The lift-off pan of an analytical balance, an 80 mm plate of 1.5 mm stainless 304 with a solid centre 41 mm across, lies on the flat tip of a vertical 5.95 mm stem; this part, under the plate, keeps it centred and upright and leads spills away from the opening where the stem enters the body. Measured down from the stem's tip, a fixed collar round the stem, 16 mm outside and 12 mm inside, ends at 3 mm and a spill dish outside it lies at 5.4 mm, and the part must touch neither, even when an overload sinks stem and pan by 1.2 mm. It has to survive a 20 N push at the pan's rim, 40 mm off centre, and wiping with water or 70% ethanol, at 3,000 a year.

The hub is turned from 304 bar, the pan's own steel, so it can be welded to the pan and stands the same wiping. Its 6 mm bore runs right through, which lets the plate rest on the stem's tip while the hub only steadies it. The hub is 10 mm long and holds about 9 mm of stem between the chamfers. A 20 N push at the rim then presses on the stem with 20 × 40 / 9 = 89 N at each end, and 0.05 mm of play lets the rim rock by 0.05 / 9 × 40 = 0.2 mm.

The socket is 9 mm outside, so it stands 1.5 mm clear within the collar. A 25 mm skirt hangs round it and ends 0.5 mm below the collar's top, so drips fall outside. Its 22 mm bore clears the collar by 3 mm. The 1 mm web above is 2 mm from the collar, and still 0.8 mm when the stem has sunk.

The part in FreeCAD (millimetres):

```python
"""Pan hub, upright as in use. z = 0 is its lower end; the stem's tip and the plate's underside are at z = 10."""

import FreeCAD as App
import Part
from FreeCAD import Vector

HUB_D, HUB_H, SKIRT_D, SKIRT_BORE, SKIRT_H, SKIRT_T = 9, 10, 25, 22, 3.5, 1  # the pan's socket, and its drip skirt round the collar
STEM_D = 6

HUB = [(STEM_D / 2 + 0.4, 0), (HUB_D / 2 - 0.3, 0), (HUB_D / 2, 0.3), (HUB_D / 2, HUB_H - SKIRT_T), (SKIRT_BORE / 2, HUB_H - SKIRT_T), (SKIRT_BORE / 2, HUB_H - SKIRT_H),
       (SKIRT_D / 2, HUB_H - SKIRT_H), (SKIRT_D / 2, HUB_H), (STEM_D / 2, HUB_H), (STEM_D / 2, 0.4)]
profile = Part.Face(Part.makePolygon([Vector(x, 0, z) for x, z in HUB + HUB[:1]]))

result = profile.revolve(Vector(0, 0, 0), Vector(0, 0, 1), 360)
Part.show(result)
```
